This plate closes the back of a welded, watertight electronics box that works in sea water at 6 bar; 10 are needed a year. Measured from the middle of its lower edge, it meets the ends of the 4 mm side wall at 205 mm to either side, a floor up to 5 mm, four bulkheads at 52 and 156 mm to either side, a brace from 120 to 124 mm up, and a flange at 206 mm. It also takes an axle boss with an 82 mm neck, 49 mm up on the centreline; two pads with 16 mm necks, 172 mm out and 18 mm up; an M20 connector 173 mm up on the centreline; and two M10 fittings at that height, 72 mm out, all three sealed by O-rings on its outer face.

Between brace and flange a band 82 mm high has no bulkheads behind it. Taken as a strip with held edges, a 4 mm plate sees 0.6 x 82²/(2 x 4²) = 126 MPa there. Below the brace the bulkheads leave panels of about 100 x 115 mm, held on four sides, which are stressed about as much. 6061-T6 yields at 240 MPa, and 4 mm also matches the wall, so the seams butt over their full thickness.

Everything this piece needs is an outline and holes, so it is laser-cut flat, 410 x 206 mm, with no machining. The openings for boss and pads are 82.2 and 16.2 mm, which leaves 0.1 mm round each neck for the weld. The fittings get 20.3 and 10.2 mm, small enough that their O-rings land on solid plate.

Welding softens the alloy, so the plate is heat treated with the finished box and then anodised against the sea.

The model, in OpenSCAD:

```openscad
// Rear plate.

$fn = 96;

ROLL_Z = 155;
WELD_GAP = 0.1;
BOX_Z = 106;
FLANGE_Z = 312;
WALL_T = 4;
SEAM_X = 205;
PORT_Z = 279;
// rear ports
TETHER_D = 20.3;
SENSOR_D = 10.2;
SENSOR_X = 72;
BOSS_NECK_D = 82;
PAD_NECK_D = 16;
STAY_AT = [172, 124];

STAYS = [for (s = [-1, 1]) [s * STAY_AT[0], STAY_AT[1]]];
WALL_H = FLANGE_Z - BOX_Z;

module hole(x, z, d) {
    translate([x, z - BOX_Z])
        circle(d = d);
}

module plate() {
    linear_extrude(WALL_T)
        difference() {
            translate([-SEAM_X, 0])
                square([2 * SEAM_X, WALL_H]);
            hole(0, ROLL_Z, BOSS_NECK_D + 2 * WELD_GAP);
            hole(0, PORT_Z, TETHER_D);
            for (s = [-1, 1])
                hole(s * SENSOR_X, PORT_Z, SENSOR_D);
            for (p = STAYS)
                hole(p[0], p[1], PAD_NECK_D + 2 * WELD_GAP);
        }
}

plate();
```
